- Lifts one steel shaft at a time out of a queue, and holds the queue back meanwhile.
- Datum: top of the lifting cylinder's yoke when down, on its centre. The yoke is 70 × 18 mm, with 6.6 mm holes 29 mm left and right for M6 × 20 screws through its 8 mm thickness.
- Stroke: 50 mm up, with 245 N.
- Shafts: 20 mm thick, 96 to 150 mm long. They roll in from a floor that ends 77 mm above the datum and 11 mm before the centre. A fixed stop stands 10.5 mm behind it.
- Gripper: at the top of the stroke it takes the shaft's ends, reaching inward to 45 mm from the middle. Its axis is 129.5 mm above the datum.
- One shaft about every 10 s; coolant and grit.
- 120 a year.

A shaft must roll on to the block, so its top stays 3 mm below the floor's edge: 74 mm high. The block is 70 mm long, which steadies the shortest shaft and leaves 10 mm to the gripper at each end.

A 120° vee centres the shaft. The vee's root is rounded to 9.5 mm, smaller than the shaft's 10 mm radius, so the shaft bears on the two flanks and not in the root. Raised, its axis stands 0.85 mm above the gripper's, so the gripper can close under it without scraping.

The plain front face does the second job: as the block rises, it stands before the next shaft until the block comes down again.

I mill it from C45 and induction harden the vee to 52 HRC against grit. The M6 threads below stay soft and are 14 mm deep for 12 mm of screw.

The model, in FreeCAD:

```python
"""Lifter block."""

import math
import FreeCAD as App
import Part
from FreeCAD import Vector

PITCH = {3: 0.5, 4: 0.7, 5: 0.8, 6: 1, 8: 1.25, 10: 1.5, 12: 1.75, 16: 2}  # ISO 261
LIFTER_L = 70
LIFTER_T = 18
LIFTER_H = 74
VEE = 120
VEE_R = 9.5
YOKE_HOLES = 29


def pair(half, about=0):
    return about - half, about + half


def drilled(shape, places, d, depth):
    """Holes that go up from the places."""
    return shape.cut([Part.makeCylinder(d / 2, depth, place) for place in places])


def tapped(shape, places, d, depth, through=False):
    """A metric thread; a blind one is drilled three pitches deeper."""
    shape = drilled(shape, places, d, depth)
    if not through:
        shape = drilled(shape, places, round(d - PITCH[d], 1), depth + 3 * PITCH[d])
    return shape


half = LIFTER_T / 2
slope = math.radians(VEE / 2)
x = -LIFTER_L / 2

# The vee, with its root rounded
root = LIFTER_H - half / math.tan(slope)
tangent = VEE_R / math.tan(slope)
arc_y = tangent * math.sin(slope)
arc_z = root + tangent * math.cos(slope)
arc_low = root + VEE_R / math.sin(slope) - VEE_R

right = Vector(x, arc_y, arc_z)
left = Vector(x, -arc_y, arc_z)
sides = Part.makePolygon([
    left,
    Vector(x, -half, LIFTER_H),
    Vector(x, -half, 0),
    Vector(x, half, 0),
    Vector(x, half, LIFTER_H),
    right,
])
arc = Part.Arc(right, Vector(x, 0, arc_low), left).toShape()
outline = Part.Wire(sides.Edges + [arc])

lifter = Part.Face(outline).extrude(Vector(LIFTER_L, 0, 0))
lifter = tapped(lifter, [Vector(px, 0, 0) for px in pair(YOKE_HOLES)], 6, 14)

result = lifter
Part.show(result)
```
